Datum: the centre of the middle control, seen from the front.

- Job: a hard, wipeable face under three operator controls on a painted steel door, where gloved fingers would wear the paint.
- Controls: 22 mm types at x -66, 0 and 66, through 22.4 mm holes in the door. Their ring nuts behind the door clamp everything together.
- The left control is an emergency stop in a guard ring 50 mm across, with tabs that reach 31 mm up and 36 mm down from its centre.
- Thickness: the stop's thread is 10 mm long. Its nut needs 5, the guard ring's base 2 and the door sheet 1.5.
- Room: a screen begins 85 mm above the datum, a door handle ends 170 mm to the left.
- Load: pushes on the buttons, backed by the door.
- Wiped with alcohol and water.
- 40 a year.

The stop button's thread sets the thickness: 10 - 5 - 2 - 1.5 leaves 1.5 mm. I take 1 mm sheet, which leaves half a millimetre for a yellow disc and spare thread. The door behind it carries the pushes, so it needs no more stiffness.

304 stainless stands up to gloves and alcohol without paint. The blank is laser cut and passivated, with no bends and no tooling to make for 40 a year.

The three holes are 22.4 mm at 66 mm pitch, the same as in the door, so the controls line the plate up and clamp it; it needs no screws of its own. The outline is 246 x 91 mm with 14 mm corners. The holes sit 5 mm below its middle, so the lower edge is 40.5 mm under the controls' centres and still clears the guard ring's tab by 4.5 mm. The upper edge, at 50.5 mm, stays well below the screen.

The plate alone would leave bare steel behind the red emergency stop, where ISO 13850 asks for yellow. So a yellow polyester disc is stuck round the left hole: 60 mm across, 0.1 mm thick with its adhesive, with a 22.4 mm hole. The clear guard ring clamps it, it stays 10.5 mm inside the lower edge, and 0.4 mm of thread is still spare.

The part in OpenSCAD (millimetres):

```openscad
// Button plate. The origin is the middle of its outline, 5 mm above the centre
// of the middle control; the back lies on z = 0 and the front faces +z.

$fn = 96;

button_plate = [246, 91];
button_pitch = 66;
button_hole = 22.4;
button_drop = 5;
plate_thickness = 1;
corner_radius = 14;
stop_disc = 60;
stop_disc_thickness = 0.1; // with its adhesive
eps = 0.01;

function row(pitch, count, middle = 0) =
    [for (k = [0 : count - 1]) middle + pitch * (k - (count - 1) / 2)];

// A rectangular pad with rounded corners
module slab(size, h, r) {
    linear_extrude(height = h)
        offset(r = r)
            square([size[0] - 2 * r, size[1] - 2 * r], center = true);
}

// Yellow polyester disc, stuck on the plate's front behind the emergency stop
color("yellow")
    translate([-button_pitch, -button_drop, plate_thickness])
        difference() {
            cylinder(d = stop_disc, h = stop_disc_thickness);
            translate([0, 0, -eps])
                cylinder(d = button_hole, h = stop_disc_thickness + 2 * eps);
        }

// Brushed plate under the three controls
difference() {
    slab(button_plate, plate_thickness, corner_radius);
    for (x = row(button_pitch, 3))
        translate([x, -button_drop, -eps])
            cylinder(d = button_hole, h = plate_thickness + 2 * eps);
}
```
